A patrol robot's wheel has its motor inside, and turns on a fixed axle held at one end only. Measure outward from the face of the steering knuckle that the axle is clamped to. The knuckle is 12 mm thick, with a socket 17.1 mm across flats and 20.1 mm long, and an M20 × 1.5 nut 24 mm high behind it. A seal for a 30 mm shaft runs at 1 to 5 mm. Bearings of 20 × 47 × 14 mm sit at 6 to 20 and 69 to 83 mm, with a circlip outside the second; the motor's carrier, keyed 6 × 6 × 32, fills the space between. A cap closes the hub at 86 mm. An 8 mm cable enters from the knuckle's end, through a rubber bush that seals it in a 10 mm bore; its sheath ends at 15 mm, and its cores leave sideways at 29 mm. The tyre's middle is at 41 mm and its radius 152.5. Loads are 1,600 N upward, 300 N sideways at the ground and 70 N m of motor torque. The wheel fords water. We make 400 a year.

At the knuckle's face the bending is 1,600 × 41 + 300 × 152.5 = 111 N m. A 20 mm shaft with a 10 mm bore has a modulus of 736 mm³, so bending alone gives about 150 MPa.

The cable's exit is the weak place for torque. The slot, 10 mm wide like the bore, opens one side of the tube. The wall tapers to an edge beside it, so what is left is worth about 32 mm of 5 mm wall: 3 × 70,000 / (32 × 25) = 260 MPa of shear. That calls for 42CrMo4, quenched and tempered, which yields at about 430 MPa in shear; annealed, it could yield here. Slot and keyway face fore and aft, where the wheel's weight bends the shaft least.

It is turned from bar. A 30 mm collar, 6 mm long, does three jobs: it bears on the knuckle, stops the inner bearing, and carries the seal. The bore ends at the slot, so the outer end stays solid. Behind the collar, two flats 17 mm apart key the axle in its socket, and the M20 × 1.5 thread starts 9 mm in, inside the knuckle. Flats, keyway and slot are milled afterwards.

The part in CadQuery (millimetres):

```python
"""Axle. Its nut clamps the collar to the knuckle with about 160 N m of friction; the flats clock it and back that up.
z runs outward from the tyre's middle, which is 41 mm outside the knuckle's face; x lies fore and aft."""

import cadquery as cq

SLIP = 0.01
TRACK = 476
WHEEL_X = TRACK / 2
PIVOT_X = 51
LINK_L = 107
KINGPIN_X = PIVOT_X + LINK_L
LEG_X = (27, 39)
HUB_Z = 45
AXLE_D = 20
AXLE_BORE = 10
AXLE_FLATS = 17
COLLAR_D = 30
AXLE_END = -80
B6204 = (20, 47, 14)
INNER_BEARING_Z = -35
OUTER_BEARING_Z = 28
SHOULDER_Z = KINGPIN_X + LEG_X[1] - WHEEL_X
HUB_KEY, HUB_KEYWAYS = 6, (3.5, 2.8)  # DIN 6885 for a 20 mm shaft: width, then depth in shaft and hub

JOURNAL = AXLE_D / 2 - SLIP
CLIP_Z = OUTER_BEARING_Z + B6204[2]
AXLE = [(0, HUB_Z - 0.4), (9.5, HUB_Z - 0.4), (JOURNAL, HUB_Z - 0.9), (JOURNAL, CLIP_Z + 1.3), (9.5, CLIP_Z + 1.3), (9.5, CLIP_Z), (JOURNAL, CLIP_Z),
        (JOURNAL, INNER_BEARING_Z), (COLLAR_D / 2 - 1, INNER_BEARING_Z), (COLLAR_D / 2, INNER_BEARING_Z - 1),
        (COLLAR_D / 2, SHOULDER_Z), (AXLE_D / 2, SHOULDER_Z), (AXLE_D / 2, AXLE_END + 1), (AXLE_D / 2 - 1, AXLE_END),
        (AXLE_BORE / 2, AXLE_END), (AXLE_BORE / 2, -7), (0, -4)]
AXLE_KEY = (11, 32)
WIRE_SLOT = (-12, 16, AXLE_BORE)


def side_slot(side, z, length, width, start):
    """A round-ended slot along z, cut in from the +x or -x side down to start."""
    return cq.Workplane("YZ", origin=(side * start, 0, z)).slot2D(length, width, 90).extrude(side * 20)


flats = (
    cq.Workplane("XY", origin=(0, 0, AXLE_END))
    .pushPoints([(side * (AXLE_FLATS / 2 + 10), 0) for side in (1, -1)])
    .rect(20, 40)
    .extrude(SHOULDER_Z - AXLE_END)
)

result = (
    cq.Workplane("XZ")
    .polyline(AXLE)
    .close()
    .revolve(360, (0, 0, 0), (0, 1, 0))
    .cut(flats)
    .cut(side_slot(1, *AXLE_KEY, HUB_KEY, AXLE_D / 2 - HUB_KEYWAYS[0]))
    .cut(side_slot(-1, *WIRE_SLOT, 0.5))
)
```
